- Locks the folding joint of a drone's arm for flight, and slides away to let it fold.
- Datum: the plane where the joint's two end faces meet.
- Inner side: an M40 x 1.5 male thread in anodised aluminium, from 16.5 to 25 mm behind the plane. Between plane and thread, this side is 38.3 mm in diameter.
- Outer side: a collar of 38.3 mm diameter, 15 mm long, with a shoulder facing outwards. Beyond it runs a 35 mm tube, clear up to 224 mm from the plane.
- Full thrust bends the joint by 49 N m (145 N at 338 mm).
- Worked by hand in wet gloves, without tools, several times a day. It must stay where it is pushed along the tube.
- Mud, spray and vibration.
- 1,600 a year.

The sleeve has to pull the two end faces together, so it screws onto the thread and hooks behind the collar. Across a 38 mm joint, 49 N m makes a pull of about 1.3 kN.

It is turned from 6061, 45 mm in diameter and 46 mm long. Nine millimetres of thread engage five turns when home. The 38.5 mm bore slides over the collar, and a lip bored to 35.4 mm bears on the shoulder.

Aluminium threads gall on each other. I hard anodise the sleeve all over by 25 µm and cut its thread 0.1 mm larger to leave room for the coat.

An O-ring in the lip, squeezed by about a fifth, grips the tube and holds the sleeve wherever it is left. Twelve flutes, 1.1 mm deep, give wet gloves a grip; 1.3 mm of wall remains under them at the thread's relief.

The part in CadQuery (millimetres):

```python
"""Lock sleeve. Along z from the fold's end faces, as locked: the lip pulls on the collar's shoulder."""

import cadquery as cq

TONGUE_L = 15
LOCK_THREAD = 40
SLEEVE_D, SLEEVE_BORE, SLEEVE_LIP_BORE = 45, 38.5, 35.4
SLEEVE_FRONT, SLEEVE_BACK, SLEEVE_THREAD_L = -24, 22, 9
FLUTES, FLUTE_R, FLUTE_DEPTH = 12, 4.5, 1.1
RING_GROOVE_D = 37.9
RING_GROOVE_W = 2.5
RING_X = 18.5


r, front, back = SLEEVE_D / 2, SLEEVE_FRONT, SLEEVE_BACK
relief, groove = front + SLEEVE_THREAD_L, RING_X - RING_GROOVE_W / 2
sleeve = (
    cq.Workplane("XZ")
    .polyline([(r - 0.5, front), (r, front + 0.5), (r, back - 0.5), (r - 0.5, back), (SLEEVE_LIP_BORE / 2, back),
               (SLEEVE_LIP_BORE / 2, groove + RING_GROOVE_W), (RING_GROOVE_D / 2, groove + RING_GROOVE_W), (RING_GROOVE_D / 2, groove),
               (SLEEVE_LIP_BORE / 2, groove), (SLEEVE_LIP_BORE / 2, TONGUE_L), (SLEEVE_BORE / 2, TONGUE_L), (SLEEVE_BORE / 2, relief + 3),
               (LOCK_THREAD / 2 + 0.1, relief + 3), (LOCK_THREAD / 2 + 0.1, relief), (LOCK_THREAD / 2, relief), (LOCK_THREAD / 2, front)])
    .close()
    .revolve(360, (0, 0, 0), (0, 1, 0))
)
flutes = (
    cq.Workplane("XY")
    .polarArray(r + FLUTE_R - FLUTE_DEPTH, 180 / FLUTES, 360, FLUTES)
    .circle(FLUTE_R)
    .extrude(30, both=True)
)

result = sleeve.cut(flutes)
```
